Housing for a depth camera on the front of a robot's mast. Datum: a point on the mast's flat front; y up, z forward, mm.

- Mast: 192 wide, wall 2.5, hollow, with access from behind. No screws may show in front.
- Camera: 54 x 26 x 16, on its own bracket. The centre of its front is at y=19, z=42.5, and it looks 25° down.
- A dark window frame is bonded into the housing: flange 93 x 50 x 1.5, corners R7, edges bevelled 13°. Its centre is at y=14, z=56, and it leans back 10°. Behind it a funnel of 80 x 41 reaches in towards the camera.
- Room: 50 up to the screen head; no further forward than z=74.
- White, with knocks from passing loads. 500 a year.

The shape follows from the window: a box that tapers from 124 x 90 at the mast to a face of 102 x 58, leaning back 10° and 56 out. The taper also gives the sides ample draft, so it can be moulded in PC-ABS in a plain two-part mould, parted at the open back. PC-ABS is tough enough for knocks at a 2.5 mm wall.

The window's seat is sunk into the face with 0.1 mm of play, so the frame lies flush. Behind it the opening is about 82 x 42 and lets the funnel through. Mould and core meet in this opening and in the slot of about 67 x 7 in the chin, so neither needs a slide.

Two bosses, 53 to each side, take M4 inserts for screws from inside the mast, and nothing shows in front. They are cored 32 deep to limit thick lumps, and 2 mm ribs tie them to the side walls. In front of the cores they are solid and run into the side walls, together up to 7 thick against 2.5 elsewhere. That can leave a sink mark on each white side, so the mould should get a fine texture outside to make it less visible.

CAD program (build123d, mm):

```python
"""Pod."""

import functools
import math
from build123d import *

SIDES = (1, -1)
POD_W = 124
POD_H = 90
POD_R = 12
POD_D = 56
POD_WALL = 2.5
POD_FACE, POD_FACE_R, POD_FACE_Y, POD_LEAN = (102, 58), 10, 14, 10
POD_SLOT, POD_SLOT_Y = (66, 6), -27
WINDOW, WINDOW_R, WINDOW_T = (93, 50), 7, 1.5
FUNNEL_MOUTH = (76, 37)
POD_SCREWS = [(s * 53, 8) for s in SIDES]
POD_FACE_AT = Location((0, POD_FACE_Y, POD_D), (-POD_LEAN, 0, 0))


def top_edges(part):
    return part.faces().sort_by(Axis.Z)[-1].outer_wire().edges()


def turned(profile):
    """A solid of revolution about Z, from its (radius, z) corners."""
    with BuildPart() as piece:
        with BuildSketch(Plane.XZ):
            Polygon(*profile, align=None)
        revolve(axis=Axis.Z)
    return piece.part


@functools.cache
def pod_body(wall):
    """The pod's outside, or with a wall its inside, which runs 1 past the open back."""
    chin = wall * 0.4 if wall else 0
    with BuildPart() as body:
        with BuildSketch(Plane.XY.offset(-bool(wall))):
            RectangleRounded(POD_W - 2 * wall + chin / 2, POD_H - 2 * wall, POD_R - wall)
        with BuildSketch(Plane(POD_FACE_AT).offset(-wall - chin)):
            with Locations((0, -chin / 2)):
                RectangleRounded(POD_FACE[0] - 2 * wall + chin, POD_FACE[1] - 2 * wall + chin, POD_FACE_R - wall)
        loft(ruled=True)
        fillet(top_edges(body), 1 if wall else 2.5)
    return body.part


def window_flange(play):
    """Bevelled, so that its seat in the leaning face of the pod has draft."""
    with BuildPart() as flange:
        with BuildSketch():
            RectangleRounded(WINDOW[0] + 2 * play, WINDOW[1] + 2 * play, WINDOW_R + play)
        extrude(amount=-WINDOW_T, taper=POD_LEAN + 3)
    return flange.part


def pod_openings():
    """What the front half of the mould forms in the pod: the window's seat and opening, and the slot in its chin."""
    with BuildPart() as openings:
        with BuildSketch(Plane.XY.offset(POD_D - 14)):
            with Locations((0, POD_FACE_Y - 0.4)):
                RectangleRounded(FUNNEL_MOUTH[0] + 6, FUNNEL_MOUTH[1] + 5, 6)
        extrude(amount=24, taper=-1)
        with Locations(POD_FACE_AT):
            add(window_flange(0.1))
        with BuildSketch(Plane.XY.offset(8)):
            with Locations((0, POD_SLOT_Y)):
                RectangleRounded(*POD_SLOT, 2)
        extrude(amount=POD_D, taper=-1)
    return openings.part


def pod_bosses():
    with BuildPart() as bosses:
        with BuildSketch():
            with Locations(*POD_SCREWS):
                Circle(4.2)
        extrude(amount=POD_D + 8, taper=-0.6)
        with BuildSketch():
            with Locations(*[(x + math.copysign(4, x), y) for x, y in POD_SCREWS]):
                Rectangle(8, 2)
        extrude(amount=POD_D + 8, taper=-0.6)
        add(pod_body(POD_WALL / 2), mode=Mode.INTERSECT)
        with Locations(*POD_SCREWS):
            add(turned([(0, 0), (2.5, 0), (2.5, 9), (2.1, 9), (1.8, 32), (0, 32)]), mode=Mode.SUBTRACT)
    return bosses.part


with BuildPart() as pod:
    add(pod_body(0))
    add(pod_body(POD_WALL), mode=Mode.SUBTRACT)
    add(pod_bosses())
    add(pod_openings(), mode=Mode.SUBTRACT)

result = pod.part
```
